Gloved fingers lift a full planter by this piece, one on each long side, so 4,000 a year. It turns in a steel sleeve 38 mm wide, with a 4.6 mm bore and 8.4 mm outside, whose level axis is 5.5 mm off the wall. The sleeve comes open and is rolled shut round the finished piece, before both go on the wall. Two windows in the sleeve, 2 to 10 mm either side of its middle, are open to the front; they reach from 2 mm above the axis to 7 mm below it, and their floor lies 2 mm behind it. The piece must be held captive there, fold down along the wall, and stop at 90 degrees to it. Then the hand pulls up with 100 N. Fingers need 30 mm clear of the sleeve. Two screw heads, 6 mm wide and 4.3 mm proud of the wall, sit 17.5 mm below the axis and 12.5 mm either side. It hangs in rain and frost.

Wire of 4 mm runs freely in the bore with its coat on. The grip lies 42 mm from the axis, which leaves 36 mm to the sleeve. Each leg then carries 50 N x 42 mm, or 334 MPa in plain bending. Mild steel would yield, so this is hard-drawn spring wire, bent on a CNC former, with zinc flake under black paint.

The ends enter the sleeve from both sides and bend off by 75 degrees into tips that stand through the windows. The tips stop the wire sliding out sideways. Folded, they lie on the windows' floor; at 90 degrees they meet the upper ends and take the moment.

The legs flare at 68 degrees. They pass the screw heads with over 10 mm to spare and open to 64 mm inside, enough for three fingers. The bends at the sleeve have an inside radius of 4 mm, one wire diameter; the grip's corners are rounder, 10 mm to the wire's middle.

The part in OpenSCAD (millimetres):

```openscad
// Handle loop.

$fn = 96;

WIRE_D = 4;
// half the short side, depth, slope of the legs
LOOP_TOP = 22.5;
LOOP_DROP = 42;
LOOP_FLARE = 68;
GRIP_R = 10;
BEND_R = 6;
TIP_X = 6.5;
TIP_L = 9;
TIP_ANGLE = 75;

TIP = [TIP_X - TIP_L * cos(TIP_ANGLE), -TIP_L * sin(TIP_ANGLE)];

function unit(v) = v / norm(v);

// Stations [x, z, heading] around one corner; every bend turns clockwise.
function bend(before, corner, after, radius) =
    let (
        back = unit(before - corner),
        ahead = unit(after - corner),
        turn = 180 - acos(back * ahead),
        heading = atan2(-back[1], -back[0]),
        center = corner + unit(back + ahead) * radius / cos(turn / 2),
        steps = ceil($fn * turn / 360)
    )
    [for (k = [0 : steps])
        let (h = heading - turn * k / steps)
        [center[0] - radius * sin(h), center[1] + radius * cos(h), h]];

// The wire from tip to tip: flat, hanging from its axis x.
function loop_path() =
    let (
        half = [TIP, [TIP_X, 0],
                [LOOP_TOP, 0], [LOOP_TOP + LOOP_DROP / tan(LOOP_FLARE), -LOOP_DROP]],
        points = concat(half, [for (i = [3 : -1 : 0]) [-half[i][0], half[i][1]]]),
        radii = [BEND_R, BEND_R, GRIP_R, GRIP_R, BEND_R, BEND_R]
    )
    concat(
        [[TIP[0], TIP[1], TIP_ANGLE]],
        [for (i = [0 : len(radii) - 1])
            for (station = bend(points[i], points[i + 1], points[i + 2], radii[i])) station],
        [[-TIP[0], TIP[1], -TIP_ANGLE]]
    );

// Round wire of diameter d along the stations of a path in the XZ plane.
module wire(path, d) {
    n = $fn;
    last = len(path) - 1;

    polyhedron(
        points = [
            for (s = path, i = [0 : n - 1])
                let (a = 360 * i / n, r = d / 2)
                [s[0] - r * cos(a) * sin(s[2]),
                 r * sin(a),
                 s[1] + r * cos(a) * cos(s[2])]
        ],
        faces = concat(
            [[for (i = [n - 1 : -1 : 0]) i]],
            [for (s = [0 : last - 1], i = [0 : n - 1])
                let (j = (i + 1) % n)
                [s * n + i, s * n + j, (s + 1) * n + j, (s + 1) * n + i]],
            [[for (i = [0 : n - 1]) last * n + i]]
        ),
        convexity = 4
    );
}

wire(loop_path(), WIRE_D);
```
